Two of these blocks carry the hinge on which a sorting robot's tray tips.

Requirements, from the hinge axis and the block's inner face:

- Hold a flanged plain bush: 12 mm outside, 14 mm long under an 18 mm flange that lies on the inner face. A 10 mm shaft turns in it.
- Stand on a flat steel frame, 16 mm below the axis. The frame has M5 threads 24 and 37 mm inboard of the axis, in line with the middle of the bush.
- Outboard, the room ends 16.2 mm from the axis, at the edge of a cover. Along the axis it ends 22 mm from the inner face.
- Bear 400 N up or down at the axis, when something caught at the tray's far edge stalls its drive at mid-stroke.
- The tray tips once per parcel, in paper dust.
- 2,000 blocks a year.

With the cover so close outboard, both screws have to stand on the inboard side. The block is therefore a round eye with a foot to one side. I mill it from 6061-T6 flat bar; the outline and bore are cut in the same direction, and the screw holes are drilled in a jig.

It is 14 mm thick, which supports the bush over its full length. The eye has a 16 mm radius, just inside the cover's edge, and runs straight down to the frame. The 12 mm bore is reamed, with a lead-in at both ends for pressing the bush.

An upward pull bends the foot most at the nearer screw: 400 N × 24 mm = 9,600 N mm. The foot is 11 mm high, and the 5.5 mm hole leaves 8.5 mm of width, so the stress is 56 MPa, far below this alloy's yield. A 3.5 mm radius joins foot and eye, and still leaves room for the screw's head.

The model, in build123d:

```python
"""Hinge block. The hinge axis is z; x points outboard and y up. z = 0 is the middle of the thickness, 7 mm from the inner face."""

from build123d import *

FRAME_Z = 139
FRAME_T = 2
FRAME_TOP = FRAME_Z + FRAME_T
HINGE_Z = 157
BUSH_D = 12
BUSH_L = 14
BLOCK_T, BLOCK_R, BLOCK_FOOT, BLOCK_FOOT_H, BLOCK_SCREWS = BUSH_L, HINGE_Z - FRAME_TOP, 44, 11, (-37, -24)
CLEAR = {3: 3.4, 4: 4.5, 5: 5.5, 6: 6.6}
LEAD_IN = 0.5
Y = Vector(0, 1, 0)


def facing(point, way, x_dir=None):
    """A place whose z axis points that way."""
    return Plane(point, x_dir=x_dir, z_dir=way).location


def turned(*points):
    """A half section of (radius, z) points."""
    with BuildSketch(Plane.XZ) as half:
        Polygon(*points, align=None)
    return half.sketch


def bore(d, depth, through=False):
    """A fitted bore below z = 0, with its lead-in."""
    r = d / 2
    end = [(r, LEAD_IN - depth), (r + LEAD_IN, -depth)] if through else [(r, -depth)]
    with BuildPart() as hole:
        revolve(turned((0, 0), (r + LEAD_IN, 0), (r, -LEAD_IN), *end, (0, -depth)), Axis.Z)
    return hole.part


def block_outline():
    with BuildSketch() as outline:
        Circle(BLOCK_R)
        Polygon((-BLOCK_FOOT, -BLOCK_R), (BLOCK_R - 4, -BLOCK_R), (BLOCK_R, 4 - BLOCK_R), (BLOCK_R, 0), (-BLOCK_R, 0),
                (-BLOCK_R, BLOCK_FOOT_H - BLOCK_R), (-BLOCK_FOOT, BLOCK_FOOT_H - BLOCK_R), align=None)
        fillet(outline.vertices().sort_by_distance((-BLOCK_R, BLOCK_FOOT_H - BLOCK_R, 0))[0], 3.5)
    return outline.sketch


with BuildPart() as block:
    extrude(block_outline(), BLOCK_T / 2, both=True)
    with Locations((0, 0, BLOCK_T / 2)):
        add(bore(BUSH_D, BLOCK_T, through=True), mode=Mode.SUBTRACT)
    with Locations(*[facing((x, BLOCK_FOOT_H - BLOCK_R, 0), Y) for x in BLOCK_SCREWS]):
        Hole(CLEAR[5] / 2, BLOCK_FOOT_H)

result = block.part
```
